This end piece carries a servo motor on its machine. Stations run from the mounting face into the motor; angles and x, y are about the shaft.
- Machine: 180 mm square frame, pilot 114.3 h7 and 4 mm high, M12 screws on a 200 mm circle at 45°.
- Shaft: 40 mm, with a 40 x 55 x 7 lip seal.
- Bearing 40 x 90 x 23, from 7 to 30 mm: 2.2 kN radial, 0.7 kN axial toward the machine.
- A steel plate clamps the bearing from behind. On a 101 mm circle it has M5 threads at 90°, 210° and 330°, and 4 mm pins at 30° and 150°. Its socket head screws come from the machine's side, each with a copper sealing ring 5 x 7.5 x 1 mm under the head.
- Housing from 20 mm: bore 164 H7; M8 threads at (78, 52) and every quarter turn; a 4 mm dowel at (42, 83), 3 mm proud.
- Torque 71.6 N m, 95 °C, IP65.
- No screw head may stand above the mounting face.
- 12,000 a year.

The piece joins a thick flange to a precise bearing seat, and must not leak. I choose A356, gravity die cast: a 20 mm flange cast under high pressure would trap gas. Pilot, seats and spigot are then turned.

The flange is 180 mm square with 1° of draft. A relief 1.5 mm deep makes the face bear outside 148 mm, near the mounting screws, and on a 0.8 mm rim at the pilot. The bearing's boss has a 6 mm wall, and six ribs tie it to the spigot. The boss ends at 29.85 mm, 0.15 short of the bearing, so the plate clamps the ring and not the boss. Lobes on the boss give the M5 screws and the pins their metal. The M5 holes run through into the motor, so the copper rings must seal them; on their seats at 8 mm, ring and head take 6 mm and stay 2 mm below the mounting face.

The 164 mm spigot has a groove with a 160.8 mm root: a 2 mm O-ring is squeezed by 0.4 mm. Counterbores 11 mm deep hide an M8 head and its spring washer, 10 mm together. The dowel's hole is 4.2 mm wide, as the spigot does the centring.

The part in build123d (millimetres):

```python
"""Front shield."""

import math
from build123d import *

FLANGE, FLANGE_T, FLANGE_R = 180, 20, 15
MOUNT_PCD, MOUNT_D = 200, 13.5
PILOT_D, PILOT_H = 114.28, 4
CLEAR = {3: 3.4, 4: 4.5, 5: 5.5, 8: 9}
LEAD_IN = 0.5
DRAFT = 1
FLATS = 178
TIE_AT = (78, 52)
TIE_SINK_D = 15
TIE_SINK = 11
DOWEL_AT = (42, 83)
DOWEL_HOLE = (4.2, 4)
BORE_D = 164
SPIGOT_D, SPIGOT_L, SPIGOT_IN = BORE_D, 6, 76.5  # js6 in the housing's H7 seats: centres the rotor and squares it to the flange
ORING_ROOT = 160.8
ORING_GROOVE = 2.6
ORING_AT = 2.7
RELIEF_D, RELIEF = 148, 1.5
RIM_IN, DISH_R, DISH_Z = 54.5, 53, -1
HUB_STEPS = ((42, -2.5), (33, -PILOT_H))
SEAL_D = 55
SEAL_W = 7
SEAL_Z = -2.5
FRONT_BEARING, FRONT_BEARING_Z = (40, 90, 23), 7  # 6308
FRONT_BOSS_R, LOBE_R, FRONT_FLOOR, RIB_W, RIBS = 51, 4.8, 10, 4, 6
RETAINER_PCD, RETAINER_SINK_D, RETAINER_SINK_Z = 101, 9, 8
GUIDE_DEPTH = 12
GUIDE_ANGLES = (30, 150)
FRONT_SHOULDER_D = 78
RETAINER_Z = FRONT_BEARING_Z + FRONT_BEARING[2]
BOSS_END = RETAINER_Z - 0.15  # short of the bearing's end, so that the retainer clamps the outer ring


def polar(radius, angle):
    return radius * math.cos(math.radians(angle)), radius * math.sin(math.radians(angle))


def turned_by(point, angle):
    return polar(math.hypot(*point), math.degrees(math.atan2(point[1], point[0])) + angle)


def lean(height, angle=DRAFT):
    return height * math.tan(math.radians(angle))


MOUNT_HOLES = [polar(MOUNT_PCD / 2, 45 + 90 * k) for k in range(4)]
TIE_HOLES = [turned_by(TIE_AT, 90 * k) for k in range(4)]
RETAINER_HOLES = [polar(RETAINER_PCD / 2, 90 + 120 * k) for k in range(3)]
GUIDE_HOLES = [polar(RETAINER_PCD / 2, a) for a in GUIDE_ANGLES]


def from_front(points, z):
    """Places at station z that look toward the shaft end."""
    return [Location((x, y, z), (180, 0, 0)) for x, y in points]


def from_rear(points, z):
    return [Location((x, y, z)) for x, y in points]


def section(points, radius=0, rounded=()):
    """A half section (r, z) to revolve; the corners listed in rounded get the radius."""
    with BuildSketch(Plane.XZ) as half:
        Polygon(*points, align=None)
        if rounded:
            fillet([v for v in half.vertices() if any(math.dist((v.X, v.Y), points[k]) < 1e-4 for k in rounded)], radius)
    return half.sketch


def spigot(face, way):
    """A shield's spigot from its seating face outward, with the O-ring groove and a lead-in."""
    near, far = ORING_AT - ORING_GROOVE / 2, ORING_AT + ORING_GROOVE / 2
    steps = [(SPIGOT_D / 2, 0), (SPIGOT_D / 2, near), (ORING_ROOT / 2, near), (ORING_ROOT / 2, far), (SPIGOT_D / 2, far),
             (SPIGOT_D / 2, SPIGOT_L - LEAD_IN), (SPIGOT_D / 2 - LEAD_IN, SPIGOT_L)]
    return [(r, face + way * h) for r, h in steps]


FRONT_FACE = [(RELIEF_D / 2 + 0.2, 0), (RELIEF_D / 2, RELIEF), (PILOT_D / 2 + 1, RELIEF), (PILOT_D / 2 + 0.8, 0), (PILOT_D / 2, 0),
              (PILOT_D / 2, LEAD_IN - PILOT_H), (PILOT_D / 2 - LEAD_IN, -PILOT_H)]
FRONT_DISH = [(RIM_IN, -PILOT_H), (DISH_R, DISH_Z), (HUB_STEPS[0][0] + 1, DISH_Z), HUB_STEPS[0], (HUB_STEPS[1][0] + 1, HUB_STEPS[0][1]), HUB_STEPS[1]]
SEAL_SEAT = [(SEAL_D / 2 + 0.6, -PILOT_H), (SEAL_D / 2, 1 - PILOT_H), (SEAL_D / 2, SEAL_Z + SEAL_W), (SEAL_D / 2 - 4, SEAL_Z + SEAL_W)]
FRONT_SEAT = [(FRONT_BEARING[1] / 2 + LEAD_IN, RETAINER_Z), (FRONT_BEARING[1] / 2, RETAINER_Z - LEAD_IN), (FRONT_BEARING[1] / 2, FRONT_BEARING_Z),
              (FRONT_SHOULDER_D / 2 + 1, FRONT_BEARING_Z), (FRONT_SHOULDER_D / 2, FRONT_BEARING_Z - 1), (SEAL_D / 2 - 4, FRONT_BEARING_Z - 1)]


def rib(inner, outer, foot, top):
    """A drafted radial rib along x, from the height foot to the height top."""
    with BuildPart() as web:
        with BuildSketch(Plane.YZ.offset(inner)):
            tip = RIB_W / 2 - lean(abs(top - foot), 2)
            Polygon((-RIB_W / 2, foot), (RIB_W / 2, foot), (tip, top), (-tip, top), align=None)
        extrude(amount=outer - inner, dir=(1, 0, 0))
    return web.part


def front_body(front, rear):
    """The front shield's plate with its ribbed pocket, between the given outlines of its two sides."""
    plate_from, plate_to = front[0][1], rear[-1][1]
    web = rib(FRONT_BOSS_R - 1, SPIGOT_IN + 1, FRONT_FLOOR - 1, FLANGE_T)
    points = [*front, *rear]
    floor = [k for k, p in enumerate(points) if p in FRONT_POCKET[1:3]]
    lobe_h = RETAINER_Z - FRONT_FLOOR + 1
    with BuildPart() as body:
        with BuildSketch(Plane.XY.offset(plate_from)):
            RectangleRounded(FLANGE - 2 * lean(plate_from), FLANGE - 2 * lean(plate_from), FLANGE_R - lean(plate_from))
        extrude(amount=plate_to - plate_from, taper=DRAFT)
        Cylinder(FLATS / 2 - 3, 4 * FLANGE_T, mode=Mode.SUBTRACT)
        revolve(section([*points, (FLATS / 2 - 2, plate_to), (FLATS / 2 - 2, plate_from)], 2, floor), Axis.Z)
        with PolarLocations(0, RIBS, 90):
            add(web)
        with Locations([(x, y, RETAINER_Z - lobe_h / 2) for x, y in RETAINER_HOLES + GUIDE_HOLES]):
            Cone(LOBE_R + lean(lobe_h), LOBE_R, lobe_h)
    return body.part


FRONT_POCKET = [(FRONT_BOSS_R, RETAINER_Z), (FRONT_BOSS_R + lean(RETAINER_Z - FRONT_FLOOR, 2), FRONT_FLOOR),
                (SPIGOT_IN - lean(FLANGE_T + SPIGOT_L - FRONT_FLOOR, 2), FRONT_FLOOR), (SPIGOT_IN, FLANGE_T + SPIGOT_L)]

body = front_body([*FRONT_FACE, *FRONT_DISH, *SEAL_SEAT], [*FRONT_SEAT[::-1], *FRONT_POCKET, *spigot(FLANGE_T, 1)[::-1]])
with BuildPart() as shield:
    add(body)
    split(bisect_by=Plane.XY.offset(BOSS_END), keep=Keep.BOTTOM)
    with Locations(from_front(MOUNT_HOLES, 0)):
        Hole(MOUNT_D / 2)
    with Locations(from_front(TIE_HOLES, 0)):
        CounterBoreHole(CLEAR[8] / 2, TIE_SINK_D / 2, TIE_SINK)
    with Locations(from_front(RETAINER_HOLES, -PILOT_H)):
        CounterBoreHole(CLEAR[5] / 2, RETAINER_SINK_D / 2, PILOT_H + RETAINER_SINK_Z)
    with Locations((*DOWEL_AT, FLANGE_T)):
        Cylinder(DOWEL_HOLE[0] / 2, 2 * DOWEL_HOLE[1], mode=Mode.SUBTRACT)
    with Locations(from_rear(GUIDE_HOLES, BOSS_END)):
        CounterSinkHole(DOWEL_HOLE[0] / 2, DOWEL_HOLE[0] / 2 + LEAD_IN, GUIDE_DEPTH, 90)

result = shield.part
```
